- Job: the floor of a tabletop machine that turns a tumbler on a level arm. It stands directly on the table.
- Datum: middle of the motor-end edge, x along the machine, y across.
- Two wooden uprights, 12 mm thick and 140 mm wide, stand on it with their motor-side faces at x = 20 and x = 144.
- Each foot has four 2.8 mm pilots at mid-thickness, at y = ±18 and ±54, for 4 x 45 countersunk wood screws.
- A hand's push pulls each screw of the first upright with up to 495 N.
- Everything above the base weighs 4.5 N, centred at x = 85. The tumbler adds 5 N at x = 369, and a brush 5 N at x = 414. The machine must not tip.
- Bench space is 160 mm across. The whole machine should stay under 1.0 kg.
- 20,000 a year.

The base has to hold eight screws and keep an overhanging load from tipping the machine.

- **Material:** planed pine, 12 mm, with the grain lengthwise. It is light and cheap, and needs only cutting, routing and drilling.
- **Length 330 mm:** tumbler and brush tip with 5 x 39 + 5 x 84 = 615 N mm. The parts above hold with 4.5 x 245 and the base's own 2.7 N with 2.7 x 165, together about 1,550 N mm. A 260 mm base would tip.
- **Width 140 mm:** it matches the uprights and stays under twelve thicknesses, which limits cupping.
- **Holes:** 4.5 mm, at x = 26 and 150, countersunk to 8.4 mm from below so that the heads don't touch the table. About 10 mm of wood stays under each head, and 33 mm of screw enters the foot.
- **Machining:** all holes open on the underside, so they and the outline with its 10 mm corners are cut in one set-up.

The part in CadQuery (millimetres):

```python
"""Base."""

import cadquery as cq

board_t = 12
board_w = 140
corner_r = 10
base_l = 330
upright_x = (20, 144)  # the faces toward the motor
stand_screw_y = (-54, -18, 18, 54)  # four to an upright bear a hand's push along the tube
stand_hole_d, stand_sink_d = 4.5, 8.4
stand_holes = [(x + board_t / 2, y) for x in upright_x for y in stand_screw_y]

base = (
    cq.Workplane("XY")
    .box(base_l, board_w, board_t, centered=(False, True, False))
    .edges("|Z")
    .fillet(corner_r)
    .faces("<Z")
    .workplane(origin=(0, 0, 0))
    .pushPoints(stand_holes)
    .cskHole(stand_hole_d, stand_sink_d, 90)
)

result = base
```
